Holds the stator and rear bearing of a robot's wheel motor, and carries its brake.

- Datum: motor axis, and the drive bracket's face; distances run backward from it.
- Bracket: 56 mm pilot bore, 2.5 deep; four M4 threads on a 70 circle, at 45°.
- Stator 50 × 14, bonded, from 4 to 18. End windings 46.8 across reach 24.
- Bearing 8 × 19 × 6 from 27 to 33, with a 1 mm spring washer behind it.
- Brake flange at 36: three M3 screws on a 40 circle, one of them straight below the axis.
- Rear cover: 50 mm pilot bore, seated at 34, held by the same four long screws.
- A steel plate lies 30.5 mm below the axis.
- The motor lead, 5 mm thick, leaves upward through a push-in rubber bush for an 8 mm hole.
- Torque 0.42 N m, 1.2 peak; the stator's heat must get out.
- 1,000 a year.

Rotor clearance depends on the stator, the bearing and the front pilot sharing one axis. The housing is therefore milled from 6061 square bar, with all three cut in one set-up. Aluminium carries the heat off, and black anodising protects the outside.

The body is 60 mm square. That leaves 0.5 mm over the plate below, while the corners still hold the screws on their 70 circle. A round body would need about 80 mm.

The 50.05 bore ends on a 0.8 mm shoulder, which sets the stator's depth. Behind it a 48.4 bore clears the windings by 0.8 all round. The bearing seat is 19.01, so the outer ring can slide under the spring washer. The brake's M3 threads run 9 mm through the rear wall. For the lead, a 12 mm pocket behind the windings meets an 8 mm hole in the top face, so the wire can be threaded out before the stator goes home.

CAD program (CadQuery, mm):

```python
"""Motor housing. z runs forward along the motor axis, with the drive bracket's face at z = 146; y points up."""

import cadquery as cq

SLIDE = 0.01
REAR_BEARING, REAR_BEARING_Z = (8, 19, 6), 113  # 698
WAVE_WASHER = (18.6, 15.3, 0.25, 1)  # outside, bore, sheet and fitted height; 1.9 high when free
MOTOR_SQUARE, MOTOR_CORNER, MOTOR_PCD, MOTOR_PILOT, COVER_PILOT, PILOT_H = 60, 2, 70, 56, 50, 2
HOUSING_Z = (112, 146)
STATOR_Z = 128
STATOR = (50, 35, 14)
WINDING_ROOM = 48.4
LEAD_Z = 117.5
LEAD_HOLE = 8
LEAD_POCKET = (18, 12, 113)  # behind the windings: its middle from the axis, its diameter and its floor
BRAKE_Z = 110
BRAKE_PCD = 40
BRAKE_ANGLES = (30, 150, 270)
CLEAR = {3: 3.4, 4: 4.5, 5: 5.5, 6: 6.6, 8: 9}
LEAD_IN = 0.3


def level(z):
    return cq.Workplane("XY", origin=(0, 0, z))


HOUSING_BORES = ((STATOR[0] + 0.05, STATOR_Z), (WINDING_ROOM, REAR_BEARING_Z + REAR_BEARING[2]), (REAR_BEARING[1] + SLIDE, REAR_BEARING_Z - WAVE_WASHER[3]), (14, BRAKE_Z))  # diameter and floor

low, high = HOUSING_Z
front = high + PILOT_H

body = level(low).rect(MOTOR_SQUARE, MOTOR_SQUARE).extrude(high - low).edges("|Z").fillet(MOTOR_CORNER)
rear_spigot = level(BRAKE_Z).circle((COVER_PILOT - 0.05) / 2).extrude(STATOR_Z - BRAKE_Z).faces("<Z").chamfer(LEAD_IN)
front_spigot = level(STATOR_Z).circle((MOTOR_PILOT - 0.04) / 2).extrude(front - STATOR_Z).faces(">Z").chamfer(LEAD_IN)

# Half section of the stepped bore, from the front to the rear
mouth, section = front, [(0, front)]
for (d, floor), lead_in in zip(HOUSING_BORES, (True, False, True, False)):
    if lead_in:
        section += [(d / 2 + LEAD_IN, mouth), (d / 2, mouth - LEAD_IN)]
    else:
        section.append((d / 2, mouth))
    section.append((d / 2, floor))
    mouth = floor
section.append((0, BRAKE_Z))
bores = cq.Workplane("XZ").polyline(section).close().revolve(360, (0, 0, 0), (0, 1, 0))

motor_screws = level(low).polarArray(MOTOR_PCD / 2, 45, 360, 4).circle(CLEAR[4] / 2).extrude(high - low)
brake_screws = level(BRAKE_Z).polarArray(BRAKE_PCD / 2, BRAKE_ANGLES[0], 360, len(BRAKE_ANGLES)).circle(3 / 2).extrude(9)

# The stator's lead is threaded through pocket and hole ahead of it, and gets its screw plug afterwards
y, d, floor = LEAD_POCKET
lead_pocket = level(floor).center(0, y).circle(d / 2).extrude(HOUSING_BORES[1][1] - floor)
lead_hole = cq.Workplane("XZ", origin=(0, MOTOR_SQUARE / 2, LEAD_Z)).circle(LEAD_HOLE / 2).extrude(MOTOR_SQUARE / 2 - y)

result = (
    body.union(rear_spigot)
    .union(front_spigot)
    .cut(bores)
    .cut(motor_screws)
    .cut(brake_screws)
    .cut(lead_pocket)
    .cut(lead_hole)
)
```
